Inside a painting robot's forearm, an actuator at the rear rolls the wrist at the front. You design the long middle piece of the shaft between them. A steel splined end piece joins it at the rear and a steel bearing spindle at the front. Both will be made to suit your ends, which stand 1,617 mm apart.

A second shaft, 30 mm in diameter, turns inside yours on the same axis. The narrowest place outside is a 52 mm bore near the rear. A plastic bush halfway along will be bored to suit you.

In normal work the shaft carries up to 35 N m, and should twist by less than 0.4° under it. The actuator can give 102 N m when its relief valve opens. The shaft turns 90° each way, at 120°/s. The forearm is closed and dry. The company builds 20 robots a year.

Twist decides this part, not strength. Steel is over twice as stiff in shear as aluminium, and S355 can be welded to the two steel end pieces. Drawn tube sawn to 1,617 mm needs no other shaping.

Between the 30 mm inner shaft and the 52 mm bore, I choose 42 × 2.5 mm. The bore is then 37 mm, which leaves 3.5 mm all round the inner shaft, and there are 5 mm outside. Both gaps allow for a long tube that is not quite straight.

The polar moment is π/32 × (42⁴ − 37⁴) = 121,500 mm⁴. Under 35 N m the tube twists by 35,000 × 1,617 / (80,000 × 121,500) = 0.0058 rad, or 0.33°. At 102 N m the shear stress is 102,000 × 21 / 121,500 = 18 MPa.

The model, in CadQuery:

```python
"""Roll tube."""

import cadquery as cq

FORE = 1680
ROLL_TUBE = (42, 2.5)
TAIL_X = (-164, -124)
NOSE_END = -215

ROLL_JOINT = NOSE_END - 12
size = ROLL_TUBE
start = TAIL_X[0]
end = FORE + ROLL_JOINT

tube = (
    cq.Workplane("YZ", origin=(start, 0, 0))
    .circle(size[0] / 2)
    .circle(size[0] / 2 - size[1])
    .extrude(end - start)
)

result = tube
```
